- Job: close the top of a small motor's spinning steel ring and join it to the shaft.
- Depths are measured down from the face on which the propeller's 7.2 mm hub sits.
- Ring: 11.2 mm outside, its upper edge at 0.6 mm, with a 10.4 mm bore that runs 1.8 mm deep from there.
- Magnets inside the ring, at radii of 4.15 to 4.88 mm, must be stopped at 2.1 mm.
- Shaft: 1 mm, with a straight knurl of 1.08 mm from 0.1 to 1.2 mm. A collar on it comes up to 1.2 mm.
- The fixed winding, 7 mm across, reaches up to 1.5 mm.
- Duty: up to 91,200 rpm and 4 mN·m, so shaft and ring must run true to each other.
- Quantity: 8,000 a year; low mass is wanted.

Running true at 91,200 rpm settles how this is made: the skirt, the recess and the shaft's hole are all cut in one chucking. The cap carries no magnetic flux, so it can be aluminium, and 7075 holds the knurl's bite. Peak torque puts 4 / 0.5 = 8 N on the shaft's surface.

The skirt is 10.43 mm across, 0.03 mm larger than the ring's bore, and is pressed in 1.5 mm deep until the rim stops on the ring's edge. The skirt's lower end is then at 2.1 mm, where it stops the magnets.

The web is 1.2 mm thick, which gives the knurl its full length and leaves 0.3 mm over the winding. Six 2.2 mm holes on a 6.2 mm circle take about 0.08 g out of it, with 0.9 mm left between neighbours. The propeller's hub covers most of their area, so I count on them for weight more than for cooling.

CAD program (FreeCAD, mm):

```python
"""Bell cap. z = 0 is the skirt's lower end, and the face under the propeller's hub is at z = 2.1.

TUBE_TOP, STATOR_Z, BELL_TOP, RING_TOP, SKIRT_Z and CAP_UNDER are heights from a level 12.5 below that face.
"""

import math

import FreeCAD as App
import Part
from FreeCAD import Vector

TUBE_TOP = 10.3
STATOR_H = 4
STATOR_Z = 6.3
BELL_D = 11.2
BELL_TOP = 12.5
RING_TOP = 11.9
RING_LEAD = 0.15
SKIRT_D, SKIRT_BORE, CAP_CHAMFER, VENTS, VENT_D, VENT_PCD = 10.43, 8.5, 0.3, 6, 2.2, 6.2  # the cap's skirt is pressed into the ring
MAGNET_H = 4.2
SHAFT_D = 1
COLLAR_H = 1
SKIRT_Z, CAP_UNDER = STATOR_Z + (STATOR_H + MAGNET_H) / 2, TUBE_TOP + COLLAR_H

under, rim, top = CAP_UNDER - SKIRT_Z, RING_TOP - SKIRT_Z, BELL_TOP - SKIRT_Z

# the rim stops on the ring, and the magnets stop on the skirt
points = [(0, under), (SKIRT_BORE / 2, under), (SKIRT_BORE / 2, 0), (SKIRT_D / 2 - RING_LEAD, 0), (SKIRT_D / 2, RING_LEAD), (SKIRT_D / 2, rim),
          (BELL_D / 2, rim), (BELL_D / 2, top - CAP_CHAMFER), (BELL_D / 2 - CAP_CHAMFER, top), (0, top), (0, under)]
profile = Part.Face(Part.makePolygon([Vector(x, 0, z) for x, z in points]))
cap = profile.revolve(Vector(0, 0, 0), Vector(0, 0, 1), 360)

holes = [Part.makeCylinder(SHAFT_D / 2, top + 1)]
for i in range(VENTS):
    a = 2 * math.pi * i / VENTS
    holes.append(Part.makeCylinder(VENT_D / 2, top + 1, Vector(VENT_PCD / 2 * math.cos(a), VENT_PCD / 2 * math.sin(a), 0)))
cap = cap.cut(holes).removeSplitter()

result = cap
Part.show(result)
```
